This is the frame of a 12.8 kg plug-in breaker unit, standing on a cabinet pan that takes 346 ±2 mm of width. Measure from the bottom centre of its back. The breaker's four M5 screws sit at 55.5 and 93.5 mm right, 115 and 292 mm up. An insulating contact block sits behind the back on two M5 screws, 18.6 and 88.4 mm right and 309 up, on seats 4 mm proud. Four latch studs with 6 mm locking squares pass through 161 mm left (104 and 321 up) and 161 mm right (104 and 393.5 up). Three power leads need a 76 x 24 mm opening at 71.5 right, 402 up. The handle's bracket needs a right-hand edge 188 mm forward. Pushing the unit on loads the block with about 100 N. The air is dry and indoor, parts of the back must make earth contact, and 3,000 are needed a year.

One sheet can make the back and both sides, so no corner between them has to be joined. I use 1.9 mm DC01, punched on a turret, which suits the many round and square holes, then bent four times and powder coated. Earth spots are masked.

The left side is 160 mm deep. The right side steps in 10 mm there and runs on to 188 mm to carry the bracket. Top and bottom stay open, so air can rise past the breaker.

The block's two seats are embossed from the sheet: cones 4 mm high, 12 mm across the crest, with 45 degree flanks that also centre the block. Each takes a clinched M5 nut, as do the breaker's holes, so these screws need no loose nuts. The latch holes are 6.3 mm squares, so a 6 mm square on a stud cannot turn in them. Two notches at the left corners of the back are closed by separate plates.

The part in FreeCAD (millimetres):

```python
"""Saddle."""

import FreeCAD as App
import Part
from FreeCAD import Vector

THICK = 4.76
GA11 = 3.04
GA14 = 1.9
M5_CLEAR = 5.5
M6_CLEAR = 6.6
CLINCH_HOLE = 6.4
RIVET_HOLE = 4.1
WIDTH, HEIGHT, DEPTH = 346, 425, 160
STEP, FRONT = 10, 188
SIDE_X = WIDTH / 2
FLANGE_X = SIDE_X - STEP
HEEL_DEPTH, HEEL_HEIGHT = 85, 38  # the right side is cut away at its lower front
NOTCH_X, NOTCH_HEIGHT = -59, 57
SPARE_HOLES = [(x, z) for x in (-145, -18) for z in (142.5, 256.5)] + [
    (3, 284), (46, 16), (61.5, 347.5), (61.5, 319.5), (49.5, 328.5), (84, 328.5)]
FILLER_H = 71
FILLER_X = -106
FILLER_RIVETS = [(-45.5, 27), (54, 27), (54, -20.5)]
STRIP_X = 150.5
STRIP_Z = 325
STRIP_RIVETS = [(-2, 15), (-2, -21)]
STRAP_Y = -131
STRAP_RIVETS = [(-18, -11), (17, -11)]
BACK_RIVETS = [(FILLER_X + x, z) for x, y in FILLER_RIVETS for z in (FILLER_H / 2 + y, HEIGHT - FILLER_H / 2 - y)] + [
    (STRIP_X + x, STRIP_Z + y) for x, y in STRIP_RIVETS]
LATCH_X = 161
LATCHES = [(-LATCH_X, 321), (-LATCH_X, 104), (LATCH_X, 393.5), (LATCH_X, 104)]
STOP_RISE = 16.5
LOCK_HOLE = 6.3
BREAKER_X, BREAKER_Z = 74.5, 203.5
POLE = 38.1
MOUNT_SPAN = 177
BREAKER_SCREWS = [(BREAKER_X + i * POLE / 2, BREAKER_Z + j * MOUNT_SPAN / 2) for i in (-1, 1) for j in (-1, 1)]
GROMMET_X = 71.5
GROMMET_Z = 402
GROMMET_HOLE = (76, 24)
STAB_X = 53.5
STAB_Z = 309
BUS_PITCH = 69.85
POST_D, POST_H = 12, 4
POSTS = [(STAB_X + k * BUS_PITCH / 2, STAB_Z) for k in (-1, 1)]
EARTH_X = 162
EARTH_Z = 54
EARTH_SPAN = 38
EARTH_SCREWS = [(EARTH_X, EARTH_Z + k * EARTH_SPAN / 2) for k in (-1, 1)]
HANDLE_X = 142
CRANK_X = HANDLE_X + GA11 / 2  # right face of the plate whose claw passes out through the back when the handle is on
SIDE_SCREWS = [(17 - FRONT, z) for z in (200, 320)]
FOOT_STUDS = [(SIDE_X - 13, z) for z in (170, 256)]
CLAW_SLOT, CLAW_SLOT_AT = (8, 34), (CRANK_X - THICK / 2, 251)


def folded(points, t):
    """Section of sheet bent square about its middle line, with inner radius t."""
    r = 1.5 * t
    points = [Vector(x, y, 0) for x, y in points]
    runs = [(b - a).normalize() for a, b in zip(points, points[1:])]
    normals = [Vector(-d.y, d.x, 0) for d in runs]
    sides = []
    for offset in (-t / 2, t / 2):
        side = []
        start = points[0] + normals[0] * offset
        for i, corner in enumerate(points[1:-1]):
            centre = corner - runs[i] * r + runs[i + 1] * r
            a = corner - runs[i] * r + normals[i] * offset
            b = corner + runs[i + 1] * r + normals[i + 1] * offset
            middle = centre + (corner - centre).normalize() * (a - centre).Length
            side.append(Part.LineSegment(start, a).toShape())
            side.append(Part.Arc(a, middle, b).toShape())
            start = b
        side.append(Part.LineSegment(start, points[-1] + normals[-1] * offset).toShape())
        sides.append(side)
    first, last = [
        Part.LineSegment(point - normal * (t / 2), point + normal * (t / 2)).toShape()
        for point, normal in ((points[0], normals[0]), (points[-1], normals[-1]))]
    return Part.Face(Part.Wire(sides[0] + [last] + sides[1][::-1] + [first]))


def back_slot(x, z, length, height, t):
    """Round-ended slot through the back."""
    r = height / 2
    h = length / 2 - r
    a, b = Vector(x - h, 0, z - r), Vector(x + h, 0, z - r)
    c, d = Vector(x + h, 0, z + r), Vector(x - h, 0, z + r)
    wire = Part.Wire([
        Part.LineSegment(a, b).toShape(),
        Part.Arc(b, Vector(x + h + r, 0, z), c).toShape(),
        Part.LineSegment(c, d).toShape(),
        Part.Arc(d, Vector(x - h - r, 0, z), a).toShape(),
    ])
    return Part.Face(wire).extrude(Vector(0, -t, 0))


def saddle_plate():
    t, side, flange = GA14, SIDE_X - GA14 / 2, FLANGE_X - GA14 / 2
    section = folded([(-side, -DEPTH), (-side, -t / 2), (side, -t / 2), (side, t / 2 - DEPTH), (flange, t / 2 - DEPTH), (flange, -FRONT)], t)
    plate = section.extrude(Vector(0, 0, HEIGHT))

    # corner notches
    for z in (0, HEIGHT - NOTCH_HEIGHT):
        plate = plate.cut(Part.makeBox(NOTCH_X + SIDE_X, 3 * t, NOTCH_HEIGHT, Vector(-SIDE_X, -3 * t, z)))
    plate = plate.cut(Part.makeBox(SIDE_X, FRONT - HEEL_DEPTH, HEEL_HEIGHT, Vector(0, -FRONT, 0)))

    cuts = []
    stops = [(x, z + STOP_RISE) for x, z in LATCHES]
    for places, d in ((SPARE_HOLES + BACK_RIVETS, RIVET_HOLE), (stops, M6_CLEAR),
                      (BREAKER_SCREWS, CLINCH_HOLE), (FOOT_STUDS + EARTH_SCREWS, M5_CLEAR)):
        for x, z in places:
            cuts.append(Part.makeCylinder(d / 2, t, Vector(x, 0, z), Vector(0, -1, 0)))
    cuts.append(back_slot(GROMMET_X, GROMMET_Z, *GROMMET_HOLE, t))
    for (x, z), (w, h) in [(place, (LOCK_HOLE, LOCK_HOLE)) for place in LATCHES] + [(CLAW_SLOT_AT, CLAW_SLOT)]:
        cuts.append(Part.makeBox(w, t, h, Vector(x - w / 2, -t, z - h / 2)))
    for y, z in STRAP_RIVETS:
        cuts.append(Part.makeCylinder(RIVET_HOLE / 2, WIDTH, Vector(-SIDE_X, STRAP_Y + y, HEIGHT + z), Vector(1, 0, 0)))
    for y, z in SIDE_SCREWS:
        cuts.append(Part.makeCylinder(M5_CLEAR / 2, SIDE_X, Vector(0, y, z), Vector(1, 0, 0)))
    return plate.cut(cuts)


saddle = saddle_plate()

# embossed posts of the stab block
BACKWARD = Vector(0, 1, 0)
for x, z in POSTS:
    saddle = saddle.fuse(Part.makeCone(POST_D / 2 + POST_H, POST_D / 2, POST_H, Vector(x, 0, z), BACKWARD))
for x, z in POSTS:
    saddle = saddle.cut(Part.makeCone(POST_D / 2 + POST_H, POST_D / 2, POST_H, Vector(x, -GA14, z), BACKWARD))
    saddle = saddle.cut(Part.makeCylinder(CLINCH_HOLE / 2, 2 * POST_H, Vector(x, 0, z), BACKWARD))

result = saddle.removeSplitter()
Part.show(result)
```
